The pan axis of a camera head has a fixed gear and a fixed hollow shaft. This part carries both on top of a square column. Heights count from the column's top.

- Column: 38.1 mm square outside, 34.1 inside. Each wall has two 3.7 mm holes, 3.175 mm down and 8.9 mm either side of the middle. Their 6-32 UNC screws reach 4.35 mm inside the walls. A window starts 6.35 mm down.
- Shaft: comes up from below, with a 25.6 mm seat. Its lip, 27.5 mm across and 1.6 thick, must bear upward at height 0. It is never taken off.
- Gear: 28 mm bore, 3.175 thick, underside at 7.94 mm. Its four 6-32 UNC screws lie on a 34 mm circle, on the column's diagonals, and reach 3.7 mm below it.
- A spacer ring, 25.4 to 27.5 mm across, stands at 11.11 mm.
- A pinion circles the axis, never nearer than 29.6 mm.
- Loads: 4.9 N m from gear to column, 34 N along the shaft either way, 5 N m of tipping.
- 500 a year.

Gear, shaft and column must share one centre, so a single piece of 6061-T6 locates all three. Boss and bore are milled from above. The spigot and the room for the lip are cut from below.

The spigot is 33.9 mm square and 6.35 long, with eight side threads for the column's screws. Above it a 35.6 mm square flange rests on the tube's walls. Its corners reach 23.8 mm from the axis, well inside the pinion's path.

A 27.94 mm boss centres the gear and ends at 11.11 mm, where the spacer stands. Four threads, 5 mm deep, take the gear's screws. At 4.9 N m each carries 4.9 / (4 × 0.017) = 72 N.

The shaft stays for good, so the bore is a closed ring of 25.57 mm, pressed on with 0.03 mm of interference. A 28 mm room below takes the lip, which then holds the shaft when the head hangs upside down.

CAD program (FreeCAD, mm):

```python
"""Pan hub. z = 0 stands on the column's top."""

import math
import FreeCAD as App
import Part
from FreeCAD import Vector

IN = 25.4
EDGE = 0.3  # broken edges
LEAD_IN = 0.4
PLAY = 0.2  # of the spigot in the column; the spigot is milled to suit each lot of tube
SCREW_D = 3.5
TAP_DRILL = 2.7
SIDE_THREAD = 5.5  # depth of the threads in the spigot's sides
WALL = 2.0  # of the column
TUBE_W = 1.5 * IN
END_HOLE = IN / 8  # from a tube's end to its screw holes
POST_SCREW = 8.9  # from the middle of a face
PLUG_W, PLUG_H, PLUG_R = TUBE_W - 2 * WALL - PLAY, IN / 4, 1.5
SIDE_DRILL = PLUG_W / 2 - POST_SCREW  # neighbouring side holes meet
HUB_SEAT_D = 25.6
GEAR_T = IN / 8
HUB_T = 5 / 16 * IN
HUB_PCD = 34
BOSS_D = 27.94
HUB_SCREW = HUB_PCD / 2 * math.cos(math.radians(45))
PAN_HUB_HALF, PAN_HUB_R = 17.8, 3.2
HUB_PRESS, LIP_ROOM_D = 0.03, 28  # the pan hub is a closed ring, pressed on its shaft
PAN_HUB_THREAD, PAN_HUB_DRILL = 5, 6.3
HUB_TOP = HUB_T + GEAR_T
HUB_HOLES = [(x * HUB_SCREW, y * HUB_SCREW) for x, y in ((1, 1), (-1, 1), (-1, -1), (1, -1))]
SIDES = [Vector(0, -1, 0), Vector(1, 0, 0), Vector(0, 1, 0), Vector(-1, 0, 0)]


def side_places(half_x, half_y, z, offsets):
    """Places on the four sides of a block, each with its direction outward."""
    return [
        (Vector(side.x * half_x, side.y * half_y, z) + Vector(-side.y, side.x, 0) * offset, side)
        for side in SIDES
        for offset in offsets
    ]


def rounded_block(width, radius, z, height):
    """Square block on the z axis, its upright edges rounded."""
    block = Part.makeBox(width, width, height, Vector(-width / 2, -width / 2, z))
    upright = [e for e in block.Edges if abs(e.Vertexes[0].Z - e.Vertexes[-1].Z) > height / 2]
    return block.makeFillet(radius, upright)


bore = (HUB_SEAT_D - HUB_PRESS) / 2

boss = Part.makeCylinder(BOSS_D / 2, HUB_TOP)
boss = boss.makeChamfer(EDGE, [e for e in boss.Edges if e.CenterOfMass.z > HUB_TOP - 0.01])

plug = rounded_block(PLUG_W, PLUG_R, -PLUG_H, PLUG_H)
plug = plug.makeChamfer(LEAD_IN, [e for e in plug.Edges if e.CenterOfMass.z < -PLUG_H + 0.01])

hub = rounded_block(2 * PAN_HUB_HALF, PAN_HUB_R, 0, HUB_T)
hub = hub.fuse(boss).fuse(plug).removeSplitter()

lip_room = [
    Part.makeCylinder(LIP_ROOM_D / 2, PLUG_H, Vector(0, 0, -PLUG_H)),
    Part.makeCone(LIP_ROOM_D / 2 + EDGE, LIP_ROOM_D / 2, EDGE, Vector(0, 0, -PLUG_H)),
]
seat = [
    Part.makeCylinder(bore, HUB_TOP),
    Part.makeCone(bore + EDGE, bore, EDGE),
    Part.makeCone(bore, bore + EDGE, EDGE, Vector(0, 0, HUB_TOP - EDGE)),
]
for cutter in lip_room + seat:
    hub = hub.cut(cutter)

for x, y in HUB_HOLES:
    top = Vector(x, y, HUB_T)
    hub = hub.cut(Part.makeCylinder(SCREW_D / 2, PAN_HUB_THREAD, top, Vector(0, 0, -1)))
    hub = hub.cut(Part.makeCylinder(TAP_DRILL / 2, PAN_HUB_DRILL, top, Vector(0, 0, -1)))

for point, side in side_places(PLUG_W / 2, PLUG_W / 2, -END_HOLE, (-POST_SCREW, POST_SCREW)):
    hub = hub.cut(Part.makeCylinder(SCREW_D / 2, SIDE_THREAD, point, side * -1))
    hub = hub.cut(Part.makeCylinder(TAP_DRILL / 2, SIDE_DRILL, point, side * -1))

result = hub.removeSplitter()
Part.show(result)
```
